Rear wall of a square vacuum chamber in a laboratory oven that works at up to 220 °C.
- Datum: the chamber's axis, seen from the front; x right, z up.
- The shell that it closes is 228 square inside and 233 outside, with outside corners of R10.5. The joint must be sealed from inside, so that no crevice opens to the vacuum.
- Two upright bars, 3 thick, stiffen the outside at x ±38.
- Four ports pass through and end flush with the inner face: pump, 13 in diameter, at (−80, 87); gas inlet, 10, at (80, −83); gauge, 10, at (−80, −83); spare KF25 tube, 28, at (0, 67).
- Air presses with 0.101 N/mm², or 5.3 kN in all.
- With the pump shut off, pressure may rise by 0.1 mbar in 30 minutes.
- Samples must meet no paint, zinc or grease.
- Yearly need: 400.

This is a flat plate that must not yield under 5.3 kN and must take six welded parts without leaking. It is laser cut from 2.5 mm stainless 304, which needs no coating. It is TIG welded into the chamber and passivated with it.

Without the bars, a clamped plate of this size would see 0.308 x 0.101 x 228² / 2.5² = 259 MPa, beyond the steel's yield. The bars divide it into strips of 74.5 at most: 0.101 x 74.5² / (2 x 2.5²) = 45 MPa. So the plate can stay thin, and the bars carry the load to the shell.

Its outline is the shell's outside, 233 square with R10.5 corners. It butts against the shell's end and leaves a clean inside corner for the sealing weld.

Each port hole is 0.2 larger than its tube: 10.2, 13.2 and 28.2. The tubes slide in, yet the gap is small enough to weld shut from the vacuum side.

The model, in OpenSCAD:

```openscad
// Chamber back.

$fn = 96;
eps = 0.01;

bore = 228;
bore_r = 8;
wall = 2.5;
shell = bore + 2 * wall;

// x, z from the axis
vacuum_port = [-80, 87];
vent_port = [80, -83];
gauge_port = [-80, -83];
kf_port = [0, 67];

kf_tube = 28;
small_spigot = 10;
large_spigot = 13;

// Round holes of one size.
module circles(points, d) {
    for (p = points)
        translate(p) circle(d = d);
}

// A square whose corners are concentric with the chamber's.
module mouth(outside) {
    r = bore_r + (outside - bore) / 2;
    offset(r = r) square(outside - 2 * r, center = true);
}

rotate([90, 0, 0])
difference() {
    translate([0, 0, -wall])
        linear_extrude(wall) mouth(shell);

    translate([0, 0, -wall - eps])
        linear_extrude(wall + 2 * eps) {
            circles([vent_port, gauge_port], small_spigot + 0.2);
            circles([vacuum_port], large_spigot + 0.2);
            circles([kf_port], kf_tube + 0.2);
        }
}
```
